At the foot of an automatic screwdriver one body guides the bit, lets screws in from the side and carries two jaws. The bit's axis is z, up; z = 0 is the underside of the bracket.

Bracket: 10 mm thick, 14.05 mm hole, with an M14 x 1.5 nut 7 mm high on top and an M4 set screw from −x at z = 5. Bit: 4 mm, 1,000 rpm. Screws: M3 x 8, heads 5.6 mm, 10.4 mm long overall. Their feed tube, 8 mm outside, comes from the front at 30° to the bit; its line meets the axis at z = −28, and the tube ends 12.5 mm before that point.

Jaws: 8 mm thick, on 2.5 x 18 mm pins along y at x ±8.5, z −19. Each is closed by a 4 mm spring at z = −11.5 that seats 3.5 mm from the axis.

Steel screws rub through it all day. 300 a year.

Most of this body is round, so it is turned from 420 stainless, then milled for branch and jaws, and hardened against the rubbing screws.

An M14 shank 18 mm long passes the bracket and its nut. A flat on its side takes the set screw, which keeps the branch pointing forwards.

The bit runs in a 4.2 mm bore. Screws need 6.5 mm, but that wide bore stops at z = −18. The spring pockets at −11.5 end 3.5 mm from the axis: beside the narrow bore they leave 1.4 mm of wall, beside the wide one only 0.25 mm.

The body is 28 mm across. The pins' ends lie 12.4 mm from the axis, so 24 mm would not cover them. Slots of 8.3 mm give the jaws 0.15 mm on each side.

The branch is 6.4 mm where it joins the bore and opens to 8.15 mm for the tube. Two M3 screws, one in each flank, grip it there. Below, the body tapers to 17 mm to get close to the work.

The model, in CadQuery:

```python
"""Nose. Guides the bit, takes the feed branch and carries the jaws; z = 0 is its shoulder."""

import math
import cadquery as cq

COUNTERBORE = {3: 6, 4: 8}
BIT_D = 4
BRACKET_T = 10
NOSE_D, NOSE_L, NOSE_THREAD, NOSE_SHANK, NOSE_FLAT, PASSAGE, TUBE_D = 28, 34, 14, 18, 6, 6.2, 8  # tooled for M3 x 8 screws
NOSE_BORE, NOSE_BORE_END, NOSE_TAPER = 6.5, -18, -21
BRANCH, BRANCH_MEET, BRANCH_SEAT, TUBE_L = 30, -28, 12.5, 36  # the feed branch's angle, where it meets the bit, and its tube
TUBE_SEAT, TUBE_GRIP, TUBE_SPOT = TUBE_D + 0.15, 18, 9  # two screws grip the tube so far along the branch
TUBE_SCREW = (-TUBE_GRIP * math.sin(math.radians(BRANCH)), BRANCH_MEET + TUBE_GRIP * math.cos(math.radians(BRANCH)))
JAW_T = 8
JAW_PIVOT = (8.5, -19)
JAW_ROOT = 5
JAW_SLOT_END = -2.5
JAW_PIN = 2.5
JAW_PIN_L = 18
JAW_SPRING_Z = -11.5
JAW_SPRING_D = 4
JAW_SPRING_SEATS = (3.5, 13)


def turned(steps):
    """A body about z through (diameter, z)."""
    return cq.Workplane("XZ").polyline([(d / 2, z) for d, z in steps]).close().revolve(360, (0, 0, 0), (0, 1, 0))


def rod_x(a, b, d, spot):
    """A rod along x from a to b, at spot (y, z)."""
    return cq.Workplane("YZ", origin=(a, 0, 0)).pushPoints([spot]).circle(d / 2).extrude(b - a)


BRANCH_PLANE = cq.Plane(
    origin=(0, 0, BRANCH_MEET),
    xDir=(1, 0, 0),
    normal=(0, -math.sin(math.radians(BRANCH)), math.cos(math.radians(BRANCH))),
)

nose = turned([(0, -NOSE_L), (17, -NOSE_L), (NOSE_D, NOSE_TAPER), (NOSE_D, -8), (19, -5.5), (19, 0), (NOSE_THREAD, 0), (NOSE_THREAD, NOSE_SHANK - 1),
               (NOSE_THREAD - 2, NOSE_SHANK), (0, NOSE_SHANK)])
nose = nose.cut(
    cq.Workplane("XY")
    .box(NOSE_THREAD - NOSE_FLAT, 2 * NOSE_THREAD, BRACKET_T - 3)
    .translate((-(NOSE_THREAD + NOSE_FLAT) / 2, 0, BRACKET_T / 2))
)  # for the set screw
nose = nose.cut(cq.Workplane("XY", origin=(0, 0, -NOSE_L)).circle(BIT_D / 2 + 0.1).extrude(NOSE_L + NOSE_SHANK))
nose = nose.cut(turned([(0, -NOSE_L), (NOSE_BORE, -NOSE_L), (NOSE_BORE, NOSE_BORE_END), (0, NOSE_BORE_END + 0.3 * NOSE_BORE)]))
nose = nose.cut(cq.Workplane(BRANCH_PLANE).circle(PASSAGE / 2 + 0.1).extrude(BRANCH_SEAT))
nose = nose.cut(cq.Workplane(BRANCH_PLANE).workplane(offset=BRANCH_SEAT).circle(TUBE_SEAT / 2).extrude(TUBE_L))

for side in (-1, 1):
    jaw_slot = (
        cq.Workplane("XY")
        .box(NOSE_D - JAW_ROOT, JAW_T + 0.3, JAW_SLOT_END + NOSE_L + 5)
        .edges("|X")
        .fillet(2.6)
        .translate((side * (NOSE_D + JAW_ROOT) / 2, 0, (JAW_SLOT_END - NOSE_L - 5) / 2))
    )
    nose = nose.cut(jaw_slot)
    nose = nose.cut(rod_x(side * JAW_ROOT, side * JAW_SPRING_SEATS[0], JAW_SPRING_D + 0.4, (0, JAW_SPRING_Z)))
    nose = nose.cut(rod_x(side * TUBE_SPOT, side * NOSE_D, COUNTERBORE[3], TUBE_SCREW))
nose = nose.cut(rod_x(-TUBE_SPOT, TUBE_SPOT, 3, TUBE_SCREW))

pivots = [JAW_PIVOT, (-JAW_PIVOT[0], JAW_PIVOT[1])]
nose = nose.cut(cq.Workplane("XZ").pushPoints(pivots).circle(JAW_PIN / 2).extrude(NOSE_D, both=True))
nose = nose.cut(
    cq.Workplane("XZ", origin=(0, JAW_PIN_L / 2, 0))
    .pushPoints(pivots)
    .circle((JAW_PIN + 1) / 2)
    .extrude(JAW_PIN_L / 2 - NOSE_D)
)  # spot faces

result = nose
```
